Two lithium cells, 26 mm thick and 50 long, lie side by side under a bent steel strap in a welding robot's base. Between the tops of the cells and the strap's flat underside is a gap of 2.2 mm; the strap is 30 mm wide along the cells and 52.6 between its sides, with 2 mm radii in the corners. Something must fill that gap, so that the 55 g cells neither rattle nor chafe when the robot is trucked about. The yearly need is 400.

The gap varies with the cells and the bend, so the filler must give. I use foam sheet 3 mm thick, squeezed by 0.8 mm to the 2.2 available. That keeps a light, constant push on both cells and takes up their tolerance.

The pad is 48 × 30 mm. It covers the strap's full width and both lines where the cells touch, 13 mm either side of the middle. Each end stops 2.3 mm short of the strap's sides, clear of the 2 mm bend radius, so the pad lies flat.

It is a plain blank cut by laser, with 2 mm corner radii, and is glued to the strap so that it stays put when the cells are changed.

CAD program (build123d, mm):

```python
"""Cell pad."""

import math
from build123d import *

def oblong(u0, u1, v0, v1, r=0):
    return [(u0, v0, r), (u1, v0, r), (u1, v1, r), (u0, v1, r)]


RETAINER_W = 30
PAD_T = 3
CELL_PAD = oblong(-24, 24, -RETAINER_W / 2, RETAINER_W / 2, 2)


def outline(corners):
    """A face on XY from corners (u, v) or (u, v, radius)."""
    return closed(rounded_corners(corners))


def rounded_corners(corners):
    points, runs = [Vector(*c[:2]) for c in corners], []
    for k, (corner, p) in enumerate(zip(corners, points)):
        r = corner[2] if len(corner) > 2 else 0
        a, b = (points[k - 1] - p).normalized(), (points[(k + 1) % len(points)] - p).normalized()
        half = math.radians(a.get_angle(b)) / 2
        runs.append([p + a * r / math.tan(half), p + (a + b).normalized() * (r / math.sin(half) - r), p + b * r / math.tan(half)] if r else [p])
    return runs


def closed(runs):
    """A face that looks up, from points and three-point arcs with straight lines between them."""
    edges = []
    for run, following in zip(runs, runs[1:] + runs[:1]):
        if len(run) == 3:
            edges.append(Edge.make_three_point_arc(*run))
        if (Vector(following[0]) - Vector(run[-1])).length > 1e-6:
            edges.append(Edge.make_line(run[-1], following[0]))
    face = Face(Wire(edges))
    return face if face.normal_at().Z > 0 else closed([run[::-1] for run in runs[::-1]])


def prism(sketch, z0, z1, plane=Plane.XY, mode=Mode.ADD):
    extrude(plane.offset(z0).location * (outline(sketch) if isinstance(sketch, list) else sketch), z1 - z0, dir=plane.z_dir, mode=mode)


shape = CELL_PAD
t = PAD_T

with BuildPart() as pad:
    prism(shape, 0, t)

result = pad.part
```
